Operators have to read two pressure gauges and a water bowl without opening the machine, and now and then reach the knobs beside them. We need the removable window over that opening.

The opening is 163 mm wide and 218 mm high, in the flat, upright steel back of a housing. From its lower left corner, seen from inside (x right, y up), four M5 nuts sit in the steel at x 25 and 138, y −11 and 229. Knurled thumb screws go into them; each has a 10 mm collar that bears on the window and 10 mm of thread.

Outside, a hood begins at x 177, from y 78 to 188. The window keeps out cardboard dust and fingers, and carries no load but a careless elbow. The hall runs from 5 to 40 °C. One to a machine, 200 a year.

It has to be clear and survive an elbow, so polycarbonate rather than acrylic. A flat 3 mm sheet, routed on the vacuum table, needs no frame.

The outline is 183 × 262 mm: 10 mm of lap at each side, which ends 4 mm short of the hood, and 22 mm at top and bottom, where the screws sit 11 mm from the edge. Corners are rounded to 8 mm.

Polycarbonate grows more than steel. Over the 240 mm between screws a change of 35 K makes 240 × 65 × 10⁻⁶ × 35 = 0.55 mm. The holes are therefore 6.5 mm for M5 screws, and the 10 mm collars still cover them all round. There is no hinge: four thumb screws free it without a tool.

The model, in FreeCAD:

```python
"""Service door, seen from inside. The opening's lower left corner lies at x -203, y 32; the face at z = 3 lies on the steel."""

import FreeCAD as App
import Part
from FreeCAD import Vector

FRONT = Vector(0, 0, 1)


def grid(xs, ys):
    return [(x, y) for x in xs for y in ys]


SERVICE_OPENING, SERVICE_LAP, SERVICE_T = (-203, -40, 32, 250), (10, 22), 3  # in the back, behind gauges, bowl and throttles
SERVICE_SCREWS = grid((SERVICE_OPENING[0] + 25, SERVICE_OPENING[1] - 25), (SERVICE_OPENING[2] - SERVICE_LAP[1] / 2, SERVICE_OPENING[3] + SERVICE_LAP[1] / 2))


def on(spots, z):
    return [Vector(x, y, z) for x, y in spots]


def block(x0, x1, y0, y1, z0, z1, r=0):
    """A box between these faces, its corners along z rounded by r."""
    box = Part.makeBox(x1 - x0, y1 - y0, z1 - z0, Vector(x0, y0, z0))
    if not r:
        return box
    corners = [e for e in box.Edges if abs(e.Vertexes[0].Z - e.Vertexes[1].Z) > 1e-6]
    return box.makeFillet(r, corners)


def boss(d, length, spots, way=FRONT):
    """Cylinders that rise from the spots along way."""
    return [Part.makeCylinder(d / 2, length, s, way) for s in spots]


def drill(shape, d, depth, spots, way=FRONT):
    """Holes into the face that looks along way."""
    return shape.cut(boss(d, depth, spots, way * -1))


(left, right, low, high), (aside, over) = SERVICE_OPENING, SERVICE_LAP
door = block(left - aside, right + aside, low - over, high + over, 0, SERVICE_T, 8)
door = drill(door, 6.5, SERVICE_T, on(SERVICE_SCREWS, SERVICE_T))  # with room for the plastic to grow

result = door
Part.show(result)
```
